We need the wooden board of a small menu clipboard: guests sign on it, and it carries a spring clip on its left edge. Measure from the left edge, mid-length and the front face.

Two M3 × 5 screws hold the clip, 18.3 mm in and 20 mm either side of mid-length. Their heads seat 1 mm above the face. Each runs into a brass post put in from the back, with a 4 mm shank 4 mm long and a head 8 mm across and 1 mm thick. At least 3 mm of thread must engage, and no post may stand above the face. The back of the clip also rests on a line 1.3 mm in.

Paper starts 11.2 mm in. A bank card 85.6 mm long and slips of 80 × 180 mm must stay on the board, which may measure up to 115 × 225 mm. A yank on the clip pulls each post with about 25 N. Expect spills, damp cloths and polished tables. We make 20,000 a year, in orders from 50, some with their own size.

The card sets the width: 11.2 + 85.6 = 96.8 mm. I choose 101.6 × 203.2 mm, which also takes the slips.

The fixings set the thickness. With its head sunk flush, a post needs 5 mm, and above 6 mm less than 3 mm of thread would engage. So the board is 6 mm, a stock plywood. Plywood also stays flatter than thin solid wood when wiped.

A laser cuts the outline without tooling, which suits orders of 50 in different sizes. A router then makes the 4.1 mm bores and the counterbores, 8.5 mm across and 1 mm deep, so the post heads lie flush with the back. Each post head bears on about 37 mm² of wood, so 25 N presses with only 0.7 MPa.

The corners have a 7 mm radius. The edges are rounded to 1 mm, which ends just short of the clip's resting line at 1.3 mm. Stain and lacquer on faces and edges keep spills out.

CAD program (CadQuery, mm):

```python
"""Board."""

import cadquery as cq

BOARD_W, BOARD_L, BOARD_T, BOARD_R, EDGE_R = 101.6, 203.2, 6, 7, 1
BORE_D, SINK_D = 4.1, 8.5  # for the screw posts, whose heads lie flush with the back
HOLE_X, HOLE_PITCH = 18.3, 40
HOLES = [(HOLE_X, side * HOLE_PITCH / 2) for side in (1, -1)]
POST_HEAD_H = 1

board = (
    cq.Workplane("XY")
    .moveTo(BOARD_W / 2, 0)
    .rect(BOARD_W, BOARD_L)
    .extrude(-BOARD_T)
    .edges("|Z")
    .fillet(BOARD_R)
    .faces("|Z")
    .edges()
    .fillet(EDGE_R)
    .faces("<Z")
    .workplane(origin=(0, 0, -BOARD_T))
    .pushPoints(HOLES)
    .cboreHole(BORE_D, SINK_D, POST_HEAD_H)
)

result = board
```
